- The bone inside a robot's gesturing arm, from shoulder hub to hand. The elbow does not move.
- Datum: the shoulder axis in the arm's own upright plane (mm).
- Hub: a socket of 20.1 bore, open downward, from 32 to 75 below the axis. Two M4 screws cross it sideways, 44 and 64 below.
- Elbow: the centre lines of upper arm and forearm meet 216 below the axis. The forearm runs forward, 34° below level.
- Hand: begins 276 beyond that point. Its plug is made to suit the spar and held by one 3.9 mm screw across, 16 before its start.
- The covers round it carry no load.
- Worst load: 150 N sideways on the hand, 404 below and 279 ahead of the axis.
- Indoors; 240 a year.

One bent tube needs no joint at the elbow and leaves an open end for the hand's plug. The hub's socket suits 20 mm outside; I take a 2 mm wall in 6061.

The weakest section is at the lower hub screw, because its holes lie where the sideways load bends the tube most. The moment is 150 × 340 = 51 N m on a net 328 mm³, or 155 MPa. With 42 N m of twist it comes to about 175 MPa. T6 yields near 240 MPa, while the softer T4 temper would give way. The tube is therefore bent soft and aged afterwards.

A single bend of 56° has a 50 mm centre-line radius, 2.5 diameters. The 4.2 mm cross holes for hub and hand are drilled after bending. The tube stops 1 mm short of the hand, so the plug can seat fully. It weighs about 0.14 kg.

CAD program (CadQuery, mm):

```python
"""Arm spar."""

import math
import cadquery as cq

SHOULDER_Y, SHOULDER_Z = 41, 965
ELBOW = (54, 758)  # y, z
FOREARM_DROP = 34
FOREARM_LENGTH = 292


def sin(a):
    return math.sin(math.radians(a))


def cos(a):
    return math.cos(math.radians(a))


SPAR_D = 20
SPAR_WALL = 2
SPAR_R = 50
SPAR_TOP = 32
HUB_SCREWS, WRIST_SCREW = (44, 64), 16  # below the shoulder; behind the wrist
SPAR_KNEE = (ELBOW[0] - SHOULDER_Y) / cos(FOREARM_DROP)  # along the forearm, under the shoulder
SPAR_DROP, SPAR_REACH = SHOULDER_Z - ELBOW[1] + SPAR_KNEE * sin(FOREARM_DROP), FOREARM_LENGTH - SPAR_KNEE - 1


def past_knee(distance):
    """The y, z of a point on the forearm's line."""
    return -distance * cos(FOREARM_DROP), -SPAR_DROP - distance * sin(FOREARM_DROP)


bend = SPAR_R * math.tan(math.radians((90 - FOREARM_DROP) / 2))  # from the knee to each end of its arc
path = (
    cq.Workplane("YZ")
    .moveTo(0, -SPAR_TOP)
    .lineTo(0, -SPAR_DROP + bend)
    .tangentArcPoint(past_knee(bend), relative=False)
    .lineTo(*past_knee(SPAR_REACH))
)
spar = (
    cq.Workplane("XY", origin=(0, 0, -SPAR_TOP))
    .circle(SPAR_D / 2)
    .circle(SPAR_D / 2 - SPAR_WALL)
    .sweep(path)
)

wrist = past_knee(SPAR_REACH + 1 - WRIST_SCREW)
screws = (
    cq.Workplane("YZ")
    .pushPoints([*((0, -drop) for drop in HUB_SCREWS), wrist])
    .circle(4.2 / 2)
    .extrude(15, both=True)
)

result = spar.cut(screws)
```
